- Inner wall of a refrigerated benchtop centrifuge, between the rotor chamber (right) and the damp cooling bay (left). It isn't seen from outside.
- Datum: the wall's right face, the housing's mid-depth (y rear) and the base plate's top; mm.
- Base: M4 threads 14 to the right, y −180 and 250. Deck: underside at 350, M4 screws coming down 15 to the left, same y. The deck lifts with at most 326 N when the lid is pulled.
- Chamber guard: a cylinder 6 to the right at its nearest, from height 8 up to the deck.
- Compressor's foot plate: 17 to the left, y −188 to 68.
- Front and rear panels: inner faces at y ±308; the front leans back 43° from height 256.
- Passing through: two cold pipes in 18 mm lagging, y 3 and 99, height 331; motor air, 200 × 44 about y 35, height 96; cables in grommets for 20 mm holes, (−205, 56) and (−240, 206).
- Yearly number: 600.

Nobody sees this wall, but it stands in damp air beside cold pipes. Galvanised DX51D resists that without a coat of paint. It is 2 mm thick, laser-cut and bent.

Its two flanges, each 24 mm deep, turn opposite ways because the neighbours leave no choice. At the foot, a flange to the left would run into the compressor's plate. To the right it passes under the guard's lower edge with 6 mm to spare. At the top the guard reaches the deck only 6 mm away, so there the flange turns left.

The foot has plain 5 mm holes for screws into the base. The deck's screws come from above and need a thread in the flange. Since 2 mm gives M4 fewer than three turns, the holes are 5.4 mm and take clinch nuts.

The air opening is 200 × 44 mm, the size of the motor's air path. The pipe holes are 18 mm, so the lagging fills them. The outline ends 8 mm short of the front and rear panels, and its upper front corner is cut off to follow the lean.

CAD program (build123d, mm):

```python
"""Partition. Here x counts from the housing's middle and z from the bench: the wall's right face is at x = -157, the base plate's top at z = 54."""

from build123d import *

PANEL = 2
PLATE = 4
BASE_Z = 54
CREASE_Z = 310
BROW_Z = 410
DECK_Z = BROW_Z - PANEL
UNDER_DECK = DECK_Z - PLATE
FLANGE = 24
WALL_X = -157  # partition
WALL_FOOT_SCREWS, WALL_TOP_SCREWS = ([(WALL_X + u, y) for y in (-180, 250)] for u in (14, -15))
GROMMETS = [(-205, 110), (-240, 260)]
CY = 35
AIR_Z = 150
AIR_H = 44
COIL_PITCH = 20
COIL_TURNS = 7
COIL_Z = 245
RISER = 64
TAIL_Z = COIL_Z + COIL_PITCH * COIL_TURNS
LAGGING_NECK = 9
CUT = Mode.SUBTRACT


def rod(d, start, end):
    way = Vector(end) - Vector(start)
    return Solid.make_cylinder(d / 2, way.length, Plane(start, z_dir=way))


def outline(points):
    """A flat face through corners (u, v) or (u, v, radius)."""
    face = Face(Wire.make_polygon([p[:2] for p in points]))
    for u, v, radius in (p for p in points if len(p) == 3):
        face = face.fillet_2d(radius, [face.vertices().sort_by_distance((u, v, 0))[0]])
    return face if face.normal_at().Z > 0 else -face


def folded(points, t):
    """The section of a bent sheet from its outside corners, anticlockwise; the inside radius is t."""
    with BuildLine() as line:
        FilletPolyline(*points, radius=2 * t)
    return Face(line.wire().offset_2d(t, side=Side.LEFT))


def bores(d, places, z0, z1, plane=Plane.XY):
    return [plane * rod(d, (*p, z0), (*p, z1)) for p in places]


left = WALL_X - PANEL
with BuildPart() as part:
    with BuildSketch(Plane.YZ.offset(left)):
        add(outline([(-300, BASE_Z + 4), (300, BASE_Z + 4), (300, UNDER_DECK - 4), (-212, UNDER_DECK - 4), (-300, CREASE_Z - 4)]))
        with Locations((CY + RISER, TAIL_Z), (CY - 32, TAIL_Z)):
            Circle(LAGGING_NECK, mode=CUT)
        with Locations((CY, AIR_Z)):
            RectangleRounded(200, AIR_H, 5, mode=CUT)
        with Locations(GROMMETS):
            Circle(10, mode=CUT)
    extrude(amount=PANEL)
    with BuildSketch(Plane.XZ.offset(200)):
        add(folded([(left, BASE_Z + 6), (left, BASE_Z), (left + FLANGE, BASE_Z)], PANEL))
        add(folded([(WALL_X, UNDER_DECK - 6), (WALL_X, UNDER_DECK), (WALL_X - FLANGE, UNDER_DECK)], PANEL))
    extrude(amount=-485)
    add(bores(5, WALL_FOOT_SCREWS, BASE_Z, BASE_Z + PANEL), mode=CUT)
    add(bores(5.4, WALL_TOP_SCREWS, UNDER_DECK - PANEL, UNDER_DECK), mode=CUT)

result = part.part
```
